This beam carries the sideways axis of a screwdriving robot. Coordinates: u right and v up from its centre, w forward from the motor's mounting face. End blocks at u ±220 have 5.5 mm holes at (v, w) = (42, 27), (-20, 9), (-33, -4) and 4 mm dowels, 4 mm proud, at (-26.5, 4), (43, 18). A 15 mm rail, 430 long with 40 mm hole pitch, seats at v -20, w 19. A NEMA 23 motor sits behind (-191, 15). On w 6 stand its shaft bracket (M4 at u -215, v 8.5 and 21.5), the belt tensioner (M4 at u 211, v 3 and 27) and a switch (M3 at u -171, v 5.5 and 24.5; lead at -151, 10). A cable chain's foot rests at v 48, with M4 screws at u 163, w -12 and -34. A key must reach screws at u -138 and -112, v 18.5 from behind. The load is 10 kg, up to 143 mm ahead of the rail; 300 a year.

Rail, belt and motor all want one straight base, so the beam is an extruded channel in 6063-T6, 440 mm long and 96 mm high. The 6 mm floor takes the motor from behind and the rest of the drive from the front. Walls of 3 mm close top and bottom, and the front stays open for the carriage.

The section provides the rest: a raised pad with a 2 mm shoulder for the rail, a bead in the top wall for an end screw and a dowel, a rib on the back for the lowest end screw, and a 4 mm ledge, 46 mm deep, for the cable chain.

The rail's pad leaves the die 0.5 mm high and is milled with its threads in one set-up; each end is milled, with its threads and pin seats, in a set-up of its own. The bead hides the motor's upper two threads from the front, so the motor's four are cut from behind, and the chain's two from above: two more set-ups, unless the machine can turn the beam. Two 7 mm holes let the key through.

Sag is no issue: with I above 10⁶ mm⁴, 100 N at mid-span bends it a few microns. Twist is the weak side of an open channel and needs a test.

The model, in CadQuery:

```python
"""X beam, lying on its back: x, y and z are u, v and w, so UP is toward the beam's front and BACK toward its top."""

import math
import cadquery as cq

FLOOR = 6
WEB_W = 35
COVER_W = 46
MOTOR_HOLES = 47.14
MOTOR_PILOT = 38.1
OUTBOARD_FIX = [(-24, -6.5), (-24, 6.5)]
BUFFER_L = 12
OVERRUN = 7.5  # everything but the buffers stays clear so far past each end of the travel; the controller's limits lie 2 inside it
CLAMP_L = 36
CLAMP_FIX = [(-13, 3.5), (13, 3.5)]
TENSION_SCREWS = [(12, -12), (12, 12)]
SENSOR_HOLES = 19
SENSOR_T = 7
RAIL_WIDTH = 15
RAIL_PITCH = 40
SEAT_15 = WEB_W - 16
RAIL_V = -20
axis = dict(half=220, at=-135, web=(-56, 56), belt=15, motor=-191, idler=199, clamp=10, length=430)
BEAM_Y = 446
BEAM_HALF = 48
BEAM_WALL = 3
LEDGE = 46
LEDGE_T = 4
BEAM_PORTS, BEAM_PINS = [(42, 27), (RAIL_V, 9), (-33, -4)], [(-26.5, 4), (43, 18)]
CHAIN_Y = 469
CHAIN_FROM = 143
CHAIN_FIX = [(20, -11), (20, 11)]
THREAD_PITCH = {3: 0.5, 5: 0.8}
PIN_FREE = (0.02, 0.1)
PIN_SEAT = 5  # depth of a blind seat for the free end of a dowel 4 x 10


def bore(body, face, places, d, depth):
    """Flat-ended holes, sunk from a workplane against its normal."""
    return body.cut(face.pushPoints(places).circle(d / 2).extrude(-depth))


def drill(body, face, places, d, depth):
    """Blind holes that end in the drill's point."""
    tip = d / 2 / math.tan(math.radians(59))
    bit = (
        cq.Workplane("XZ")
        .polyline([(0, 0), (d / 2, 0), (d / 2, -depth), (0, -depth - tip)])
        .close()
        .revolve(360, (0, 0), (0, 1))
        .val()
    )
    return body.cut(face.pushPoints(places).eachpoint(lambda loc: bit.moved(loc), True))


def tap(body, face, places, m, depth):
    """Blind tapped holes, drilled three pitches deeper."""
    body = drill(body, face, places, m - THREAD_PITCH[m], depth + 3 * THREAD_PITCH[m])
    return bore(body, face, places, m, depth)


def around(at, pattern):
    return [(at[0] + x, at[1] + y) for x, y in pattern]


def rail_holes(length):
    count = int((length - 10) // RAIL_PITCH) + 1
    return [RAIL_PITCH * (k - (count - 1) / 2) for k in range(count)]


def floor_section():
    """Floor and rail seat, from +v to -v."""
    shoulder = RAIL_V - RAIL_WIDTH / 2
    return [
        (RAIL_V + 8, FLOOR),
        (RAIL_V + 8, SEAT_15),
        (shoulder, SEAT_15),
        (shoulder, SEAT_15 + 2),
        (shoulder - 2.5, SEAT_15 + 2),
        (shoulder - 2.5, FLOOR),
    ]


def wall_section(outer, wall, bead):
    """A side wall with the bead for its end screw, from the outside in."""
    inner = outer - wall
    return [(outer, COVER_W), (inner, COVER_W), (inner, 32), (outer - 12, 32), (outer - 12, bead), (inner, bead), (inner, FLOOR)]


def beam_section():
    wall = wall_section(BEAM_HALF, BEAM_WALL, BEAM_PINS[1][1] - 4)
    far_wall = [(BEAM_WALL - BEAM_HALF, FLOOR), (BEAM_WALL - BEAM_HALF, COVER_W), (-BEAM_HALF, COVER_W), (-BEAM_HALF, 0)]
    rib = [(-38, 0), (-38, -9), (-28, -9), (-28, 0)]
    ledge = [(BEAM_HALF - LEDGE_T, 0), (BEAM_HALF - LEDGE_T, -LEDGE), (BEAM_HALF, -LEDGE)]  # the drag chain lies on it
    return wall + floor_section() + far_wall + rib + ledge


half, belt = axis["half"], axis["belt"]
motor, idler = (axis["motor"], belt), (axis["idler"], belt)

# An extrusion along u
beam = cq.Workplane("YZ", origin=(-half, 0, 0)).polyline(beam_section()).close().extrude(2 * half)

# Rail screws
rail_seat = cq.Workplane("XY", origin=(0, 0, SEAT_15))
beam = tap(beam, rail_seat, [(u, RAIL_V) for u in rail_holes(axis["length"])], 3, 6.5)

# Floor: seats for motor, bearing bracket, tension block and home switch
floor = cq.Workplane("XY", origin=(0, 0, FLOOR))
beam = bore(beam, floor, [motor], MOTOR_PILOT + 0.1, FLOOR)
motor_fix = [(i * MOTOR_HOLES / 2, j * MOTOR_HOLES / 2) for i in (-1, 1) for j in (-1, 1)]
beam = bore(beam, floor, around(motor, motor_fix), 5, FLOOR)
beam = bore(beam, floor, around(idler, TENSION_SCREWS) + around(motor, OUTBOARD_FIX), 4, FLOOR)

least_u = -half + BUFFER_L - axis["web"][0]  # the carriage's least u, where its buffer meets the end
home_u = least_u + axis["clamp"] - CLAMP_L / 2 - OVERRUN - SENSOR_T / 2
beam = bore(beam, floor, [(home_u, belt + s * SENSOR_HOLES / 2) for s in (-1, 1)], 3, FLOOR)
beam = bore(beam, floor, [(home_u + 20, belt - 5)], 6.5, FLOOR)  # the home switch's lead passes the floor here

# End screws and dowel seats
for end in (-1, 1):
    end_face = cq.Workplane(cq.Plane(origin=(end * half, 0, 0), xDir=(0, end, 0), normal=(end, 0, 0)))
    ports = [(end * v, w) for v, w in BEAM_PORTS]
    locating, clocking = [(end * v, w) for v, w in BEAM_PINS]
    beam = tap(beam, end_face, ports, 5, 12)
    beam = drill(beam, end_face, [locating], 4 - 0.2, PIN_SEAT)  # drilled 0.2 under, then reamed
    beam = bore(beam, end_face, [locating], 4 + PIN_FREE[0], PIN_SEAT)
    beam = drill(beam, end_face, [clocking], 4 + PIN_FREE[1], PIN_SEAT)

# Drag chain screws through the ledge
ledge_face = cq.Workplane("XZ", origin=(0, BEAM_HALF - LEDGE_T, 0))
beam = bore(beam, ledge_face, around((CHAIN_FROM, BEAM_Y - CHAIN_Y), CHAIN_FIX), 4, LEDGE_T)

beam = bore(beam, floor, around((axis["at"] + axis["clamp"], belt), CLAMP_FIX), 7, FLOOR)  # a key reaches the belt clamp's screws here

result = beam
```
